- Closes a small vacuum valve, guides its push stem and forms the vent's seat.
- Datum: the housing's seat face, z 0, outward positive.
- Housing: 20 mm recess outside the face, 4.5 deep. Inward: 17 mm gland bore to z -2.2 for an O-ring 14.5x1.5, M16x1 thread to z -13, 15 mm chamber to z -19.
- Stem: 3.95 mm, with a 6.8 mm collar, 1.5 thick. The collar must stop against this part at z -14.5. Just outside the collar the stem carries an O-ring 3x1, to seal here. A groove along the stem, 1.6 mm wide, lets the vent's air through this part.
- The button's underside comes in to z 5.5. Fingers press it up to 8 mm off centre, with about 4 N.
- Must unscrew from outside with a socket.
- Vacuum to 80 kPa below atmosphere. 100 a year.

One turning from 6061 bar does all three jobs, and anodising gives the bore a hard skin.

The inner end, at z -14.5, is the collar's stop. There a 60° cone with a 5.3 mm mouth takes the stem's O-ring. The collar stops the ring at about 22% squeeze, so the spring can't crush it, and nothing has to slide on a seal.

Beyond the cone the bore is 4 mm and guides the stem over 17.6 mm. At a friction of 0.2, a push would have to be 17.6 / 0.4 = 44 mm off centre to jam it; the button allows 8 mm.

Outside, a 19.9 mm flange centres the bush in the recess, as a thread alone wouldn't. Under it a 14.7 mm neck leaves 1.15 mm for the 1.5 mm O-ring: 23% squeeze. The 10 mm hexagon ends at z 4.5, flush with the housing and 1 mm short of the pressed button. A socket fits round it once the button is off the stem.

CAD program (build123d, mm):

```python
"""Valve bush."""

from math import radians, tan
from build123d import *

EDGE = 0.3
RAMP = tan(radians(30))
TRAVEL = 3
SPOT_D = 20
GLAND_D = 17
GLAND_H = 2.2
CHAMBER_H = 19
SEAT_D = 5.3  # mouth of the cone; the collar stops the squeeze at 22%
BUSH_D = 16
BUSH_THREAD = 11
BUSH_NECK = 14.7
BUSH_BORE = 4
BUSH_AF, BUSH_HEAD, FLANGE_D, FLANGE_T = 10, 4.5, SPOT_D - 0.1, 1.5  # the flange centres it, and a socket has room round the sunk hexagon
COLLAR_T = 1.5
COLLAR = CHAMBER_H - TRAVEL
BUSH_L = COLLAR - COLLAR_T
CUT = Mode.SUBTRACT


def turned(*outline):
    """The outline of (diameter, z) corners, revolved about z."""
    with BuildPart() as solid:
        with BuildSketch(Plane.XZ):
            Polygon(*[(d / 2, z) for d, z in outline], align=None)
        revolve(axis=Axis.Z)
    return solid.part


def ring(d, bore, z0, z1):
    return turned((bore, z0), (d, z0), (d, z1), (bore, z1))


def hexagon(af, z0, z1):
    with BuildPart() as solid:
        with BuildSketch(Plane.XY.offset(z0)):
            RegularPolygon(af / 2, 6, major_radius=False)
        extrude(amount=z1 - z0)
    return solid.part


def cone_depth(mouth, bore):
    return (mouth - bore) / 2 / RAMP


BUSH_OUTSIDE = [(BUSH_NECK, -BUSH_L), (BUSH_NECK, -BUSH_THREAD), (BUSH_D, 0.7 - BUSH_THREAD), (BUSH_D, 0), (FLANGE_D, 0)]
BUSH_SEAT = [(SEAT_D, -BUSH_L), (BUSH_BORE, cone_depth(SEAT_D, BUSH_BORE) - BUSH_L)]

with BuildPart() as bush:
    add(turned((0, -BUSH_L), *BUSH_OUTSIDE, (FLANGE_D, FLANGE_T), (0, FLANGE_T)))
    add(hexagon(BUSH_AF, FLANGE_T, BUSH_HEAD))
    add(ring(GLAND_D, BUSH_NECK, -GLAND_H, 0), mode=CUT)
    add(turned((0, -BUSH_L), *BUSH_SEAT, (BUSH_BORE, BUSH_HEAD - EDGE), (BUSH_BORE + 2 * EDGE, BUSH_HEAD), (0, BUSH_HEAD)), mode=CUT)

result = bush.part
```
